The upper arm of a six-axis robot links two hollow gearboxes that sit side by side on the same side of it.

- The two axes are parallel, 360 mm apart; both gearboxes meet one common plane.
- Shoulder output: 76 mm disc, standing 2 mm past the plane, with twelve M4 threads on 57 mm.
- Elbow output: 62 mm disc, likewise, with eight M4 threads on 46 mm.
- In the middle of each disc a hollow shaft, 35 and 26 mm in diameter, spins with the motor and stands 1 mm past the disc.
- In each pattern one thread lies square to the arm's length.
- Seal lips run on the plane, out to 123 and 103 mm in diameter.
- Each neighbour has a zero mark beside the plane, 74 and 62 mm from the axis, at the front when the robot stands straight up. The arm needs a mark in line with each.
- From each gearbox a fixed 19 mm cable tube reaches 12 mm past the plane. A 15.4 mm cable bundle passes from one to the other and must be tied and reachable.
- Peak torque is 157 N m at the shoulder and 82 at the elbow. The 12 kg carried is centred 76 mm to the gearboxes' side.
- Conductive, abrasive dust outside. An earth screw is needed.
- Ten a year.

The load sits to one side, so the arm is twisted as well as bent, and a closed box suits both. It also keeps dust off the cables. I cast it in A356, in sand round one core, with walls of 5.5 mm. At its slimmest it is about 57 x 120 mm, where 157 N m makes only some 3 MPa. The wall is set by casting and stiffness, not strength.

Both gearbox faces are machined in one plane, with 2 mm recesses that centre the discs. The 8 mm under the screw heads is thicker than the shell. A 20.4 mm bore guides each cable tube without touching it when centred.

The screws go in from inside. Opposite each hub is a round opening, 82 and 62 mm, with a machined face and four blind M4 threads for a cover. These openings also carry the core. Beside the shoulder screws are two threads for a cable holder and one for the earth screw.

The model, in build123d:

```python
"""Upper arm. The shoulder axis (J2) is y, the elbow axis (J3) is parallel to it at z = 360, and x points to the front. The gearboxes come from -y and meet the arm at y = 76."""

import functools
import math
from bisect import bisect
from collections import namedtuple
from itertools import accumulate
from types import SimpleNamespace as Sizes
from build123d import *

PITCH = {2.5: 0.45, 3: 0.5, 4: 0.7, 5: 0.8, 6: 1, 8: 1.25, 10: 1.5, 12: 1.75, 20: 2.5}  # ISO 261 coarse
CLEAR = {2.5: 2.9, 3: 3.4, 4: 4.5, 5: 5.5, 6: 6.6, 8: 9, 10: 11, 12: 13.5}  # ISO 273 medium
SUNK = 2  # countersink over clearance hole, for ISO 10642
LEAD_IN = 0.4  # chamfer of turned edges
DOWEL_SLOT = 2  # a dowel's slot is so much longer than wide
UP, DOWN = (Align.CENTER, Align.CENTER, Align.MIN), (Align.CENTER, Align.CENTER, Align.MAX)
TURN = {"+Z": Rot(0, 0, 0), "-Z": Rot(180, 0, 0), "+Y": Rot(-90, 0, 0), "-Y": Rot(90, 0, 0), "+X": Rot(0, 90, 0), "-X": Rot(0, -90, 0)}
Holes = namedtuple("Holes", "places d depth kind head fine", defaults=("drill", None, None))


def at(way, *points):
    return [Pos(*p) * TURN[way] for p in points]


def circle(way, centre, pcd, count, start=0):
    return [Pos(*centre) * TURN[way] * Rot(0, 0, start + 360 * k / count) * Pos(pcd / 2, 0) for k in range(count)]


def pitch(holes):
    return holes.fine or PITCH[holes.d]


def raised(places, by):
    return [p * Pos(0, 0, by) for p in places]


UPPER_ARM = 360
GEAR_25 = Sizes(od=115, ft=9, pcd=102, n=12, bolt=4, body=90, depth=27.5, nose=90, outz=21, outd=76, opcd=57, on=12, om=4, shaft=35, bore=29, ind=42, stub=6, ipcd=35.5, im=3, rear=80)
GEAR_20 = Sizes(od=95, ft=8, pcd=84, n=12, bolt=3, body=74, depth=25.5, nose=74, outz=19, outd=62, opcd=46, on=8, om=4, shaft=26, bore=21, ind=34, stub=6, ipcd=27.5, im=3, rear=66.5)
PILOT = 2
TUBE_OD = 19
GUIDE_D = TUBE_OD + 1.4  # the bore in which a tube ends: it runs clear, and stops the tube before the cables can push it onto the shaft
WALL = 5
CAST_STOCK = 4
ARM_FACE = 76  # y of the plane in which both gearboxes meet the arm
J2_SEAT, J3_SEAT = ARM_FACE + PILOT - GEAR_25.outz, ARM_FACE + PILOT - GEAR_20.outz
HUB_WALL = 8  # under the screws on a reducer's output
ARM_OUT = 142
J2_COVER_R = 56
J3_COVER_R = 46
ARM_COVER_RIM = 15
ARM_COVER_SCREW = 6
ELBOW_R = 62
MARK_D, MARK_DEEP = 3, 3  # a notch on each side of a joint; the two are in line at its zero, where the encoder is set
SHOULDER_ROWS = [(-87, -65, 65, -65, 65, 2), (-55, -70, 71, -70, 70, 2.05), (-10, -75, 78, -75, 75, 2.2), (25, -77, 80, -77, 77, 2.2), (60, -75, 77, -74.5, 74.5, 2.05), (80, -74, 74, -74, 74, 2)]
UPPER_ARM_ROWS = [(-77, 80, 138, -77, 77, 5), (20, 80, 139, -76, 76, 5), (90, 81, 140, -70, 70, 5), (180, 82, 139, -61, 61, 5), (270, 81, 138, -60, 60, 5), (340, 80, 137, -63, 63, 5), (423, 80, 137, -63, 63, 5)]
ALONG_Z = Plane((0, 0, 0), x_dir=(0, 0, 1), z_dir=(-1, 0, 0))


def outline(points, plane=Plane.XY):
    """A closed sketch through corners (u, v), or (u, v, radius) where they are rounded."""
    with BuildSketch(plane) as sketch:
        Polygon(*[p[:2] for p in points], align=None)
        for u, v, radius in [p for p in points if len(p) > 2]:
            fillet(sketch.vertices().sort_by_distance((u, v, 0))[0], radius)
    return sketch.sketch


def spun(points, axis=Axis.Z):
    """The solid of an outline of (radius, along) about the z or y axis."""
    with BuildPart() as solid:
        revolve(outline(points, Plane.XZ if axis == Axis.Z else Plane.XY), axis)
    return solid.part


def drill(*patterns):
    """Cuts holes. A thread stands at its major diameter, over a core hole that goes three pitches deeper."""
    for holes in patterns:
        if holes.kind == "slot":
            with BuildSketch(*map(Plane, holes.places)) as plan:
                SlotCenterToCenter(DOWEL_SLOT, holes.d)
            extrude(plan.sketch, -holes.depth, mode=Mode.SUBTRACT)
            continue
        with Locations(*holes.places):
            Cylinder(holes.d / 2, holes.depth, align=DOWN, mode=Mode.SUBTRACT)
            if holes.kind == "tap":
                Cylinder((holes.d - pitch(holes)) / 2, holes.depth + 3 * pitch(holes), align=DOWN, mode=Mode.SUBTRACT)
            if holes.kind == "sunk":
                Cone(holes.d / 2, SUNK * holes.d / 2, (SUNK - 1) * holes.d / 2, align=DOWN, mode=Mode.SUBTRACT)
            if holes.head:
                Cylinder(holes.head[0] / 2, holes.head[1], align=DOWN, mode=Mode.SUBTRACT)


def rod(d, z0, z1, mode=Mode.ADD, place=Location()):
    """A cylinder along the z of a place."""
    with Locations(place * Pos(0, 0, min(z0, z1))):
        Cylinder(d / 2, abs(z1 - z0), align=UP, mode=mode)


def bore(d, z0, z1, place=Location()):
    rod(d, z0, z1, Mode.SUBTRACT, place)


def seat_bore(d, floor, mouth, place):
    """A bore that takes a fit, with a lead-in at its mouth."""
    bore(d, floor, mouth, place)
    with Locations(place * Pos(0, 0, mouth) * TURN["+Z" if mouth > floor else "-Z"]):
        Cone(d / 2, d / 2 + LEAD_IN, LEAD_IN, align=DOWN, mode=Mode.SUBTRACT)


def block(x, y, z, mode=Mode.ADD):
    """A box between two values of each coordinate."""
    with Locations((sum(x) / 2, sum(y) / 2, sum(z) / 2)):
        Box(abs(x[1] - x[0]), abs(y[1] - y[0]), abs(z[1] - z[0]), mode=mode)


FAR = (-500, 500)
SIDEWAYS = TURN["+Y"]  # its z is the piece's y


def section(x, y0, y1, z0, z1, n, slope):
    """A link's outline across x. n: 2 an ellipse, 6 nearly square. Both halves lean in by slope from the parting at z = 0, which is x = 0 in the finished arm."""
    y, half, edges = (y0 + y1) / 2, (y1 - y0) / 2, []
    for high in (z1, z0):
        lean = min(slope * abs(high), 0.6 * half)
        turns = [k * math.pi / 400 for k in range(401)]
        rise = [abs(math.sin(t)) ** (2 / n) if 0 < k < 400 else 0 for k, t in enumerate(turns)]
        fine = [Vector(x, y + (half - lean * r) * math.copysign(abs(math.cos(t)) ** (2 / n), math.cos(t)), high * r) for t, r in zip(turns, rise)]
        run = [0, *accumulate((b - a).length for a, b in zip(fine, fine[1:]))]
        spots = [(bisect(run, s := run[-1] * k / 12) - 1, s) for k in range(1, 12)]
        points = [fine[0], *(fine[i] + (fine[i + 1] - fine[i]) * ((s - run[i]) / (run[i + 1] - run[i])) for i, s in spots), fine[-1]]
        ways = [Vector(0, -lean, way * high).normalized() * (run[-1] / 12) for way in (1, -1)]
        edges.append(Edge.make_spline(points, ways, parameters=list(range(13)), scale=False))
    return Wire(edges)


def barrel_end(row, depth):
    """Rows that close an end as a disc about y, with the section's own round edges."""
    x, y0, y1, z0, z1, n = row
    y, rows = (y0 + y1) / 2, []
    for f in (0.12, 0.2, 0.3, 0.4, 0.5, 0.6, 0.7, 0.8, 0.87, 0.93, 0.97, 0.99, 1):
        half = (y1 - y) * (1 - (1 - f * f) ** (n / 2)) ** (1 / n)
        rows.append((x + depth * (1 - math.sqrt(1 - f * f)), y - half, y + half, z0 * f, z1 * f, n))
    return rows


def even(rows):
    """Rows at even steps, on curves that pass through the given ones and never overshoot them."""
    steps = [math.hypot(b[0] - a[0], max(abs(v - u) for u, v in zip(a[1:5], b[1:5]))) for a, b in zip(rows, rows[1:])]
    rates = [[(v - u) / h for u, v in zip(a, b)] for a, b, h in zip(rows, rows[1:], steps)]
    slopes = [rates[0], *([2 * p * q / (p + q) if p * q > 0 else 0 for p, q in zip(a, b)] for a, b in zip(rates, rates[1:])), rates[-1]]
    out, count = [], min(max(round(sum(steps) / 12), 16), 40)
    for i in range(count):
        s, k = i * sum(steps) / (count - 1), 0
        while k < len(steps) - 1 and s > steps[k]:
            s, k = s - steps[k], k + 1
        t, h = s / steps[k], steps[k]
        out.append([(1 + 2 * t) * (1 - t) ** 2 * a + t * (1 - t) ** 2 * h * p + t * t * (3 - 2 * t) * b + t * t * (t - 1) * h * q for a, b, p, q in zip(rows[k], rows[k + 1], slopes[k], slopes[k + 1])])
    return out


def lofted(rows, plane, wall=0, start=0, end=0, draft=1.5):
    """A smooth body through rows, or with a wall the room inside it. start, end: the radius of a round end; 0 leaves it square."""
    rows = [(x, y0 + wall, y1 - wall, z0 + wall, z1 - wall, n) for x, y0, y1, z0, z1, n in rows]
    if start:
        rows = barrel_end((rows[0][0] + wall, *rows[0][1:]), start - wall) + rows[1:]
    if end:
        rows = rows[:-1] + barrel_end((rows[-1][0] - wall, *rows[-1][1:]), wall - end)[::-1]
    return Solid.make_loft([plane * section(*row, math.tan(math.radians(draft))) for row in even(rows)])


def hub_holes(gear, place, spot):
    """Holes for the screws in a reducer's output, from their spot faces; z of the place points into the link."""
    return Holes([place * p for p in circle("+Z", (0, 0, gear.outz + HUB_WALL + 3), gear.opcd, gear.on)], CLEAR[gear.om], HUB_WALL + 3, head=(spot, 3))


def cut_hub(gear, place):
    """Face, pilot recess, room for the wave generator and guide for the cable tube, on a reducer's output."""
    bore(200, gear.outz - PILOT - 20, gear.outz - PILOT, place)
    seat_bore(gear.outd + 0.04, gear.outz, gear.outz - PILOT, place)
    bore(gear.shaft + 2, gear.outz, gear.outz + PILOT, place)
    seat_bore(GUIDE_D, gear.outz + HUB_WALL + 4, gear.outz + PILOT, place)


def marks(*places):
    """Zero marks on the edge of a machined face; z of each place points out of it."""
    return Holes(list(places), MARK_D, MARK_DEEP)


def print_core(d, z0, z1, place):
    """A core's print, from z0 inside the link to z1 outside it."""
    return place * spun([(0, z0), (d / 2, z0), (d / 2, z1), (0, z1 + math.copysign(d / 20, z1 - z0))])


J2_PLACE = Pos(0, J2_SEAT, 0) * SIDEWAYS
J3_IN_ARM = Pos(0, J3_SEAT, UPPER_ARM) * SIDEWAYS
ARM_ENDS = ((GEAR_25, J2_PLACE, 0, SHOULDER_ROWS[-1][2], J2_COVER_R), (GEAR_20, J3_IN_ARM, UPPER_ARM, ELBOW_R - 0.5, J3_COVER_R))  # reducer, its place, z, hub and cover radius
ARM_COVER_SPOTS = [circle("+Y", (0, ARM_OUT, z), 2 * (r - ARM_COVER_SCREW), 4, 45) for _, _, z, _, r in ARM_ENDS]
UPPER_ARM_HOLES = [*[hub_holes(gear, place, 12) for gear, place, *_ in ARM_ENDS], Holes(sum(ARM_COVER_SPOTS, []), 4, 8.5, "tap")]
HUB_FLOOR = GEAR_25.outz + HUB_WALL
STAY_R = 34.5
*STAY_SCREWS, ARM_EARTH = [Rot(0, 0, angle) * Pos(STAY_R, 0, HUB_FLOOR) for angle in (-45, -135, -165)]
HUB_THREADS = Holes(raised([J2_PLACE * p for p in (*STAY_SCREWS, ARM_EARTH)], 3), 4, HUB_WALL + 3, "tap", (12, 3))
UPPER_ARM_MARKS = marks(*at("-Y", *[(hub, ARM_FACE, z) for _, _, z, hub, _ in ARM_ENDS]))


def upper_arm_body(wall=0):
    return lofted(UPPER_ARM_ROWS, ALONG_Z, wall, start=-UPPER_ARM_ROWS[0][0], end=UPPER_ARM_ROWS[-1][0] - UPPER_ARM)


@functools.cache
def upper_arm_skin():
    with BuildPart() as skin:
        add(upper_arm_body())
        for _, _, z, hub, cover in ARM_ENDS:
            rod(2 * hub, ARM_FACE - CAST_STOCK - 1, 105, place=Pos(0, 0, z) * SIDEWAYS)
            rod(2 * cover + 1, 115, ARM_OUT + CAST_STOCK, place=Pos(0, 0, z) * SIDEWAYS)
    return skin.part


@functools.cache
def upper_arm_room():
    with BuildPart() as room:
        add(upper_arm_body(WALL + 0.5))
        with Locations(*sum(ARM_COVER_SPOTS, [])):
            Cylinder(5.5, 14, align=DOWN, mode=Mode.SUBTRACT)  # bosses that keep the covers' threads blind
        for gear, _, z, _, cover in ARM_ENDS:
            place = Pos(0, 0, z) * SIDEWAYS
            bore(gear.outd + 6, ARM_FACE, ARM_FACE + PILOT + HUB_WALL + 1.5, place)  # pad for the screws
            add(print_core(2 * (cover - ARM_COVER_RIM), 115, ARM_OUT + 35, place))
    return room.part


with BuildPart() as arm:
    add(upper_arm_skin())
    add(upper_arm_room(), mode=Mode.SUBTRACT)
    for gear, place, *_ in ARM_ENDS:
        cut_hub(gear, place)
    block(FAR, (ARM_OUT, ARM_OUT + 20), FAR, Mode.SUBTRACT)
    drill(*UPPER_ARM_HOLES, HUB_THREADS, UPPER_ARM_MARKS)

result = arm.part
```
